- Lower part of a quadcopter's removable battery pack, which slides in from the tail and charges by micro-USB. The user must not reach the cell.
- Origin on the ground, mid-craft; y to the nose, z up, mm.
- Craft: carries the pack at z 10.8 between rails 23.2 apart. Behind y −12.68 its floor is open, 20.1 wide, down to the ground; the front edge of that opening is the pack's stop.
- Cell: 20 x 42.5 x 7.5; it swells by up to 0.5.
- Charger board: 17.2 x 13, underside z 5.55, USB mouth at z 7.6 facing rearward, charge lamp at x 6.4, z 6.8.
- Contact socket: 5.6 x 5.2 x 2.6, rear collar 7.4 wide and 3.3 long, centre z 17.9, mouth at y 23.5.
- Lid: closes at z 19.75.
- Forces: the thumb's pull on the pack, about 7 N plus the contact socket's grip, and the push and pull of a USB plug.
- 200,000 a year.

The craft leaves room below its floor at the tail, so the case has two levels: a tray 23 mm wide for the cell, and a narrower block under its tail for the charger. The block drops through the craft's open floor, and its front wall is the stop.

It is moulded in ABS with 0.9 mm walls and coves inside. The cell lies on the tray's floor at z 11.75, so 0.5 mm remains above it for swelling. A ramp under the nose leads the pack onto its ledges.

The charger rests on two ribs, and the block's end walls take the USB plug's push and pull. A slide in the mould forms the USB opening and the lamp's hole. At the front, two ribs with posts trap the contact socket's collar against the wall, so mating forces stay off its wires.

A ledge 12 mm wide and 1.5 deep under the block gives the thumbnail its hold.

CAD program (FreeCAD, mm):

```python
"""Battery case."""

import math

import FreeCAD as App
import Part
from FreeCAD import Vector

WALL = 1.0
THIN_WALL = 0.9
FLOOR = 1.2  # thickness of the thumbnail's ledge
RIB = 1.0
FINE_DRAFT = 0.6
PLAY = 0.1  # a side, in running fits
TOUCH = 0.02  # at stops
BELLY_END = 28
BELLY_BOTTOM = 4.2
BELLY_SEAM = 9.9
TAIL_SLOT_TOP = 21
PACK_HALF, PACK_FRONT, PACK_REAR = 11.5, 22.6, -BELLY_END
PACK_BOTTOM, PACK_TOP = BELLY_SEAM + THIN_WALL + 0.05, TAIL_SLOT_TOP - 0.25
PACK_RIM = PACK_TOP - WALL
PACK_R, PACK_EDGE_R = 1.6, 1
PACK_COVE_R = THIN_WALL / 2  # inside, where the floors meet the walls
PACK_RAMP = (3, 1.8)
LID_LIP = 0.5
GRIP_WIDTH, GRIP_Y, GRIP_HEIGHT = 12, -22.5, 1.5  # a ledge for the thumbnail under the tail block
WELL_HALF, WELL_FRONT = 9.8, -12.7  # the tail block, which holds the charger
USB_Z, USB_OPENING = 7.6, (8, 3)
CHARGE_LAMP_X, CHARGE_LAMP_Z, CHARGE_LAMP_D = 6.4, 6.8, 1.1  # the hole through which the charge lamp shines
CONTACT_Z = 17.9
CONTACT_SOCKET = (5.6, 5.2, 2.6)
SOCKET_FACE = PACK_FRONT + THIN_WALL
SOCKET_BACK = SOCKET_FACE - CONTACT_SOCKET[1]
CHARGER_Z = 5.55
CHARGER_RIB_X, SOCKET_RIB_X = 6, 2.9
BIG = 120


def tan(degrees):
    return math.tan(math.radians(degrees))


def drafted(outline, start, end, inset=0, draft=FINE_DRAFT):
    """A prism from the level start to the level end, toward which it narrows."""
    narrowed = inset + abs(end - start) * tan(draft)
    return Part.makeLoft([panel(*outline, inset=inset, z=start), panel(*outline, inset=narrowed, z=end)], True, True)


def panel(x0, x1, y0, y1, radius=0, inset=0, z=0):
    """The outline of a rectangle, with rounded corners if it has a radius."""
    x0, x1, y0, y1 = x0 + inset, x1 - inset, y0 + inset, y1 - inset
    if not radius:
        return Part.makePolygon([Vector(x, y, z) for x, y in ((x0, y0), (x1, y0), (x1, y1), (x0, y1), (x0, y0))])
    r = radius - inset
    centres = ((x1 - r, y1 - r), (x0 + r, y1 - r), (x0 + r, y0 + r), (x1 - r, y0 + r))
    arcs = [Part.makeCircle(r, Vector(x, y, z), Vector(0, 0, 1), 90 * i, 90 * i + 90) for i, (x, y) in enumerate(centres)]
    edges = []
    for i in range(4):
        edges += [Part.makeLine(arcs[i - 1].Vertexes[-1].Point, arcs[i].Vertexes[0].Point), arcs[i]]
    return Part.Wire(edges)


def across(profile, width=BIG):
    """A side profile (y, z), drawn across the craft."""
    points = [Vector(-width / 2, y, z) for y, z in profile]
    return Part.Face(Part.makePolygon(points + points[:1])).extrude(Vector(width, 0, 0))


def vee(length, width, height, tip):
    """A ridge along x that stands on z = 0, with a flat tip."""
    return across(((-width / 2, 0), (width / 2, 0), (tip / 2, height), (-tip / 2, height)), length)


def pack_body(inset):
    """The tray for the cell, with a ramp under its nose, and the narrower tail block below it."""
    top, bottom, grow = PACK_RIM + inset, PACK_BOTTOM + inset, inset * (1 - tan(FINE_DRAFT))
    flare = (PACK_RIM - PACK_BOTTOM) * tan(FINE_DRAFT)
    run, rise = PACK_RAMP
    body = drafted((-WELL_HALF - flare, WELL_HALF + flare, PACK_REAR, WELL_FRONT + flare, PACK_R), top, BELLY_BOTTOM + inset, grow)
    underside = min(body.Faces, key=lambda f: f.CenterOfMass.z)
    body = body.makeFillet(PACK_COVE_R if inset else PACK_EDGE_R, underside.Edges)
    tray = drafted((-PACK_HALF, PACK_HALF, PACK_REAR, PACK_FRONT, PACK_R), top, bottom, grow)
    start = PACK_FRONT - run - 0.3 * inset
    tray = tray.cut(across(((start, bottom), (start + 2 * run, bottom), (start + 2 * run, bottom + 2 * rise))))
    if inset == THIN_WALL:  # a cove round the floor
        tray = tray.makeFillet(PACK_COVE_R, [e for e in tray.Edges if e.BoundBox.ZMax < bottom + rise + 1])
    body = body.fuse(tray).removeSplitter()
    if inset == THIN_WALL:  # the charge lead passes over these edges
        sides = [
            e for e in body.Edges
            if e.BoundBox.XLength < TOUCH
            and abs(e.CenterOfMass.z - bottom) < TOUCH
            and abs(e.CenterOfMass.x) < WELL_HALF
        ]
        body = body.makeFillet(inset * 0.7, sides)
    return body


def usb_opening(outward=1.0):
    """With the hole for the charge lamp beside it."""
    width, height = USB_OPENING
    depth = outward + THIN_WALL + 0.2
    opening = Part.Face(panel(-width / 2, width / 2, USB_Z - height / 2, USB_Z + height / 2, 0.5)).extrude(Vector(0, 0, -depth))
    opening.Placement = App.Placement(Vector(0, PACK_REAR - outward, 0), App.Rotation(Vector(1, 0, 0), 90))
    lamp = Part.makeCylinder(CHARGE_LAMP_D / 2, depth, Vector(CHARGE_LAMP_X, PACK_REAR - outward, CHARGE_LAMP_Z), Vector(0, 1, 0))
    return opening.fuse(lamp)


def contact_notch():
    half = CONTACT_SOCKET[0] / 2 + 0.1
    return drafted((-half, half, PACK_FRONT - 2, PACK_FRONT + 0.3), PACK_RIM, CONTACT_Z - CONTACT_SOCKET[2] / 2)


floor, sill = PACK_BOTTOM + THIN_WALL, CONTACT_Z - CONTACT_SOCKET[2] / 2
case = pack_body(0).cut(pack_body(THIN_WALL))
parts = []
for x in (-CHARGER_RIB_X, CHARGER_RIB_X):  # the charger lies on these, and the block's end walls take the USB plug's push and pull
    rear, bottom = PACK_REAR + 0.8, BELLY_BOTTOM + 0.8
    parts.append(Part.makeBox(RIB, WELL_FRONT - 0.5 - rear, CHARGER_Z - bottom, Vector(x - RIB / 2, rear, bottom)))
mid_wall = pack_body(THIN_WALL / 2)
for x in (-SOCKET_RIB_X, SOCKET_RIB_X):  # the contact socket lies on these, with its collar between their posts and the front wall
    rib = drafted((x - 0.55, x + 0.55, SOCKET_BACK - RIB - PLAY, PACK_FRONT - 0.5), floor, PACK_RIM - LID_LIP - PLAY)
    rib = rib.cut(across(((SOCKET_BACK - TOUCH, sill), (PACK_FRONT, sill), (PACK_FRONT, PACK_RIM), (SOCKET_BACK - PLAY, PACK_RIM))))
    parts.append(rib.common(mid_wall))
# the ledge for the thumbnail, and ribs for the thumb ahead of it
parts.append(drafted((-GRIP_WIDTH / 2, GRIP_WIDTH / 2, GRIP_Y - FLOOR / 2, GRIP_Y + FLOOR / 2, 0.4), BELLY_BOTTOM, BELLY_BOTTOM - GRIP_HEIGHT, draft=3))
for k in range(3):
    ridge = vee(GRIP_WIDTH, 0.9, 0.25, 0.4)
    ridge.Placement = App.Placement(Vector(0, GRIP_Y + 3 + 2 * k, BELLY_BOTTOM), App.Rotation(Vector(1, 0, 0), 180))
    parts.append(ridge)
case = case.fuse(parts).removeSplitter()
case = case.cut(usb_opening()).cut(contact_notch())

result = case.removeSplitter()
Part.show(result)
```
